- Passes the drive from a motor's pinion to an axle gear in a small indoor robot; people will hear it run.
- Datum: its own axis. Pinion: 18 teeth, 10 mm away. Axle gear: 21 teeth, 10.75 mm away on the opposite side. Both are acetal, module 0.5, 20 degree teeth, 3.5 mm wide.
- It turns freely on a fixed steel pin of 2 mm, in a slot at least 3.9 mm wide.
- Load: up to 0.03 N m at the axle gear. About 315 rpm, both ways, greased once for life.
- Yearly need: 120,000, two per product.

The centre distances fix the tooth count: 2 x 10 / 0.5 - 18 = 22, and the axle gear's distance gives the same. As an idler it doesn't change the ratio, only bridges the gap.

Both neighbours are acetal, which wears and squeaks on itself, so this gear is PA6. It is moulded complete with teeth and bore.

The tooth force is 0.03 N m / 5.25 mm = 5.7 N. Over 3.5 mm of width, with a form factor of about 0.33, the root sees 5.7 / (3.5 x 0.5 x 0.33) = 10 MPa, which is light for PA6. The two meshes push the same way, so the pin carries about 11 N.

The bore is 2.12 mm, for free running on the pin. The teeth are thinned for 0.12 mm of backlash, since PA6 swells in damp air. The width leaves at least 0.4 mm in the slot.

The model, in CadQuery:

```python
"""Middle gear."""

from math import acos, cos, pi, radians, sin, tan
import cadquery as cq

MODULE = 0.5
MIDDLE_TEETH = 22
BACKLASH = 0.12
GEAR_W = 3.5
TRAIN_ANGLE = 63
PIN_D = 2
LEAD_IN = 0.3


def lead_in(d):
    """The cone at a bore's mouth."""
    return cq.Solid.makeCone(d / 2 + LEAD_IN, d / 2 - 0.5, LEAD_IN + 0.5)


def teeth(count, phase=0):
    """Involute teeth of 20 degrees; one points along the gear train, or lies that share of a pitch beside it."""
    pitch_r = MODULE * count / 2
    base_r, tip_r, root_r = pitch_r * cos(radians(20)), pitch_r + MODULE, pitch_r - 1.25 * MODULE
    radii = [root_r, (max(base_r, root_r) + pitch_r) / 2, pitch_r, pitch_r + MODULE / 2, tip_r]

    def roll(r):
        return tan(acos(min(base_r / r, 1))) - acos(min(base_r / r, 1))

    def half(r):
        return (pi * MODULE - BACKLASH) / (4 * pitch_r) + roll(pitch_r) - roll(r)

    def at(r, side, k):
        angle = radians(TRAIN_ANGLE + 360 * (k + phase) / count) + side * half(r)
        return r * cos(angle), r * sin(angle)

    wheel = cq.Workplane("XY").moveTo(*at(root_r, -1, 0))
    for k in range(count):
        if k:
            wheel = wheel.lineTo(*at(root_r, -1, k))
        wheel = (
            wheel.spline([at(r, -1, k) for r in radii[1:]], includeCurrent=True)
            .lineTo(*at(tip_r, 1, k))
            .spline([at(r, 1, k) for r in radii[-2::-1]], includeCurrent=True)
        )
    return wheel.close()


phase = 0.5

result = (
    teeth(MIDDLE_TEETH, phase)
    .moveTo(0, 0)
    .circle(PIN_D / 2 + 0.06)
    .extrude(GEAR_W)
    .cut(cq.Workplane(obj=lead_in(PIN_D)))
)
```
